Under a wafer chamber at 1e-6 Pa, this flange closes the bonnet opening and carries a gate drive; 400 are needed a year, each baked at 150 °C. The chamber's 410 x 60 mm face has M8 threads 139 and 198 mm from the middle, in rows 47 mm apart, and an opening 360 x 22 mm with round ends, widened to 39 mm over the middle 90 mm, for a 240.9 x 3.53 mm O-ring to surround. From the air side's middle, a 36 mm rod rocks 1.4 degrees about a point 20 mm outside, a 41.2 x 2.8 mm wiper floats 1 mm under the bellows' 74 x 53 x 4 mm ring, sunk 10 mm with M4 screws at ±30.5 and ±9 mm, and the drive's feet bring M6 screws at ±92 and ±23.5 mm, pulling up to 4.4 kN, and 6 mm pins at ±92 mm.

The flange is a vacuum wall and the drive's only support, so I mill it from 304 plate, which stands the bake. It is 20 mm thick: below the 10 mm recess the M4 drill points go 8.3 mm deep, which leaves 1.7 mm of metal to the vacuum.

The O-ring lies in a dovetail, so that a round ring bent to this long, narrow line cannot spring out before the flange is bolted up. At 2.65 mm deep the groove squeezes the 3.53 mm cord by 25%. Its line runs 14.5 mm from the long axis and swings out to 23 mm round the widened opening. At 23 mm all along, it would run into the M8 holes. A 6.4 mm entry hole lets the dovetail cutter in.

The rod's hole is 38.6 mm. At the chamber face the rod swings 40 x tan 1.4° = 1.0 mm, within 1.3 mm of clearance. The wiper's seat, 43.2 mm wide and 3 mm deep, leaves its 1 mm of float.

The model, in CadQuery:

```python
"""Bonnet flange."""

import cadquery as cq
from math import radians, tan

HEIGHT = 60
EDGE = 0.5
PITCH = {2.5: 0.45, 3: 0.5, 4: 0.7, 5: 0.8, 6: 1, 8: 1.25, 9.73: 0.907}
CLEAR = {2.5: 2.7, 3: 3.4, 4: 4.5, 5: 5.5, 6: 6.6, 8: 9}
PRESS = 0.02
FLANGE_L, FLANGE_T, FLANGE_CORNER = 410, 20, 1  # the chamber's 360 mm opening lies inside its seal
BOLT_Y, BOLT_Z = (139, 198), 23.5
ROD_HOLE = 38.6
RECESS_L, RECESS_W, RECESS_R, RECESS_DEPTH = 76, 54, 12, 10
DOVETAIL_W = 6
DOVETAIL_DEPTH = 2.65
DOVETAIL_ANGLE = 60
DOVETAIL_ENTRY = 6.4
DOVETAIL_LIP = 0.15  # the lips are broken, and electropolishing rounds them
DOVETAIL_MOUTH = DOVETAIL_W - 2 * (DOVETAIL_DEPTH - DOVETAIL_LIP) / tan(radians(DOVETAIL_ANGLE))
SEAL_END, SEAL_NARROW, SEAL_WIDE, SEAL_RAMP, SEAL_R = 184, 14.5, 23, (50, 95), 14  # it widens to pass the rod
SEAL_CORNERS = [(s * y, s * z) for s in (1, -1) for y, z in (
    (SEAL_RAMP[0], SEAL_WIDE), (-SEAL_RAMP[0], SEAL_WIDE), (-SEAL_RAMP[1], SEAL_NARROW),
    (-SEAL_END, SEAL_NARROW), (-SEAL_END, -SEAL_NARROW), (-SEAL_RAMP[1], -SEAL_NARROW))]
FOOT_SCREW_Y = 92
FOOT_TAP = 11
FOOT_PIN_D, FOOT_PIN_L = 6, 16  # sets the height of each of the drive's feet on the flange
RING_SCREW = (30.5, 9)
RING_TAP = 6.2
WIPER_D = 41.2
WIPER_FLOAT = 1
WIPER_DEPTH = 3
WIPER_SEAT = WIPER_D + 2 * WIPER_FLOAT
SIDES = (-1, 1)
BOLTS = [(s * y, t * BOLT_Z) for y in BOLT_Y for s in SIDES for t in SIDES]
FOOT_SCREWS = [(s * FOOT_SCREW_Y, t * BOLT_Z) for s in SIDES for t in SIDES]
RING_SCREWS = [(s * RING_SCREW[0], t * RING_SCREW[1]) for s in SIDES for t in SIDES]
FOOT_PINS = [(s * FOOT_SCREW_Y, 0) for s in SIDES]


def on(x, points=((0, 0),)):
    """Places in y and z on a face that looks along +x."""
    return cq.Workplane("YZ", origin=(x, 0, 0)).pushPoints(points)


def drilled(places, d, depth, drill, drill_depth):
    """Blind holes, each with a deeper and narrower drill hole that ends in a cone."""
    tool = (
        cq.Workplane("XZ")
        .polyline([
            (0, 0), (d / 2, 0), (d / 2, -depth), (drill / 2, -depth),
            (drill / 2, -drill_depth), (0, -drill_depth - 0.3 * drill),
        ])
        .close()
        .revolve(360, (0, 0, 0), (0, 1, 0))
        .val()
    )
    return places.eachpoint(lambda place: tool.moved(place), useLocalCoordinates=True)


def core(size):
    """The tap drill for a thread."""
    return round(size - PITCH[size] + 0.001, 1 if size > 3 else 2)


def core_depth(size, depth):
    return depth + 1.6 * PITCH[size]


def tapped(places, size, depth):
    return drilled(places, size, depth, core(size), core_depth(size, depth))


def reamed(places, d, depth):
    """A blind seat for a dowel that goes in so deep."""
    return drilled(places, d, depth + 0.5, round(d - 0.2, 1), depth + 1.1)


def bonnet_line():
    """The centre line of the bonnet seal in y and z."""
    line = cq.Wire.makePolygon([cq.Vector(-FLANGE_T, y, z) for y, z in SEAL_CORNERS], close=True)
    return line.fillet2D(SEAL_R, line.Vertices())


flank = [(0, DOVETAIL_MOUTH / 2 + DOVETAIL_LIP), (DOVETAIL_LIP, DOVETAIL_MOUTH / 2), (DOVETAIL_DEPTH, DOVETAIL_W / 2)]
groove = (
    cq.Workplane("XZ", origin=(-FLANGE_T, 0, SEAL_WIDE))
    .polyline([(x, -z) for x, z in flank] + flank[::-1])
    .close()
    .sweep(bonnet_line())
)
groove_entry = (
    cq.Workplane("YZ", origin=(-FLANGE_T, 0, SEAL_WIDE))
    .circle(DOVETAIL_ENTRY / 2)
    .extrude(DOVETAIL_DEPTH)
)
recess = (
    cq.Workplane("YZ")
    .rect(RECESS_L, RECESS_W)
    .extrude(-RECESS_DEPTH)
    .edges("|X")
    .fillet(RECESS_R)
)

flange = (
    cq.Workplane("XY")
    .box(FLANGE_T, FLANGE_L, HEIGHT)
    .translate((-FLANGE_T / 2, 0, 0))
    .edges("|X")
    .chamfer(FLANGE_CORNER)
    .edges("not |X")
    .chamfer(EDGE)
    .cut(recess)
    .cut(on(-RECESS_DEPTH).circle(WIPER_SEAT / 2).extrude(-WIPER_DEPTH))
    .cut(on(-RECESS_DEPTH).circle(ROD_HOLE / 2).extrude(-FLANGE_T))
    .cut(tapped(on(-RECESS_DEPTH, RING_SCREWS), 4, RING_TAP))
    .cut(tapped(on(0, FOOT_SCREWS), 6, FOOT_TAP))
    .cut(reamed(on(0, FOOT_PINS), FOOT_PIN_D - PRESS, FOOT_PIN_L / 2))
    .copyWorkplane(cq.Workplane("YZ"))
    .pushPoints(BOLTS)
    .cskHole(CLEAR[8], CLEAR[8] + 2 * EDGE, 90)
    .cut(groove)
    .cut(groove_entry)
)

result = flange
```
